- Closes the lower left side of an indoor coin-operated machine. Its inside is also one wall of the chute down which plush toys fall.
- The frame's opening is 630 mm wide and 590 high. All four members have a slot 8 mm wide and 8 deep facing the opening; it starts 3 mm in from the frame's outer face.
- The board slides down from above, before the upper rail goes on.
- A sheet-metal ramp inside has its edge 18.8 mm in from the frame's outer face; the board must not touch it.
- Players knock and kick this side.
- 300 a year, painted in the machine's colour.

A plain panel that fits the slot would be about 7.4 mm thick and would give under a kick. Plywood of 15 mm is roughly eight times as stiff, (15 / 7.4)³, so I use that and rout a rebate round the inside. It leaves a 7.4 mm tongue at the outer face.

The tongue enters each slot by 7.5 mm, which makes the board 645 by 605 mm overall. That leaves 0.5 mm to the slot's floor and 0.6 mm of play across it, enough to slide in after painting. The thick part is 629 by 589.5 mm and fills the opening with 0.5 mm to spare at the sides and top; its lower shoulder rests on the rail.

The inner face lies 18.3 mm in, 0.5 mm short of the ramp's edge, so no finger fits between them. There are no holes: toys slide past a smooth face.

The model, in build123d:

```python
"""Left board. Starts from the middle of its lower shoulder on its outer face, which lies 3.3 mm in from the frame's; +y is inward, +z up."""

from math import radians, tan
from build123d import *

DEPTH = 700
POST = 35
RAIL = 30
BOTTOM_Z = 125
WAIST_Z = 745
OUT_Y = DEPTH / 2
IN_Y = OUT_Y - POST
BOARD, TONGUE, TUCK, SHOULDER_GAP = 15, 7.4, 7.5, 0.5
SIDE_SLOT = (60, 382)
PCB_AT = (-130, 300)
PCB_HOLES = [(x, y) for x in (-79, 0, 79) for y in (-54, 54)]
X, Y, Z = Vector(1, 0, 0), Vector(0, 1, 0), Vector(0, 0, 1)
CUT = Mode.SUBTRACT


def across(axis, at):
    """The sketch plane square to an axis: its coordinates are (y, z), (x, z) or (x, y)."""
    return {"x": Plane.YZ.offset(at), "y": Plane.XZ.offset(-at), "z": Plane.XY.offset(at)}[axis]


def push(sketch, axis, start, end, mode):
    extrude(sketch, abs(end - start), dir={"x": X, "y": Y, "z": Z}[axis] * (1 if end > start else -1), mode=mode)


def pad(axis, start, end, places, w, h, radius=0, mode=Mode.ADD):
    """Rectangles about their middles."""
    with BuildSketch(across(axis, start)) as sketch:
        with Locations(*places):
            if radius >= min(w, h) / 2:
                SlotOverall(max(w, h), min(w, h), rotation=0 if w > h else 90)
            elif radius:
                RectangleRounded(w, h, radius)
            else:
                Rectangle(w, h)
    push(sketch.sketch, axis, start, end, mode)


def drill(places, way, d, depth, point=False):
    """Holes that enter at the places; with a point they end in the drill's cone."""
    with Locations(*[Plane(p, z_dir=way) for p in places]):
        Cylinder(d / 2, depth, align=(Align.CENTER, Align.CENTER, Align.MIN), mode=CUT)
        if point:
            with Locations((0, 0, depth)):
                Cone(d / 2, 0, d / 2 / tan(radians(59)), align=(Align.CENTER, Align.CENTER, Align.MIN), mode=CUT)


def tongued_board(width, height):
    """A board for an opening of that size, rebated from the inside so that a tongue sits in the slots."""
    pad("y", 0, TONGUE, [(0, height / 2)], width + 2 * TUCK, height + 2 * TUCK)
    pad("y", TONGUE, BOARD, [(0, (height - SHOULDER_GAP) / 2)], width - 2 * SHOULDER_GAP, height - SHOULDER_GAP)


def pilots(places, way=-Y):
    """Blind pilot holes for 3.5 mm screws."""
    drill(places, way, 2.5, 12, point=True)


BOARD_Z = BOTTOM_Z + RAIL / 2
PCB_SCREWS = [(PCB_AT[0] - x, PCB_AT[1] + y) for x, y in PCB_HOLES]
side = -1

with BuildPart() as board:
    tongued_board(2 * IN_Y, WAIST_Z - RAIL / 2 - BOARD_Z)
    if side > 0:
        pad("y", 0, BOARD, [(SIDE_SLOT[0], SIDE_SLOT[1] - BOARD_Z)], 90, 12, 6, CUT)
        pilots([(y, BOARD, z - BOARD_Z) for y, z in PCB_SCREWS])

result = board.part
```
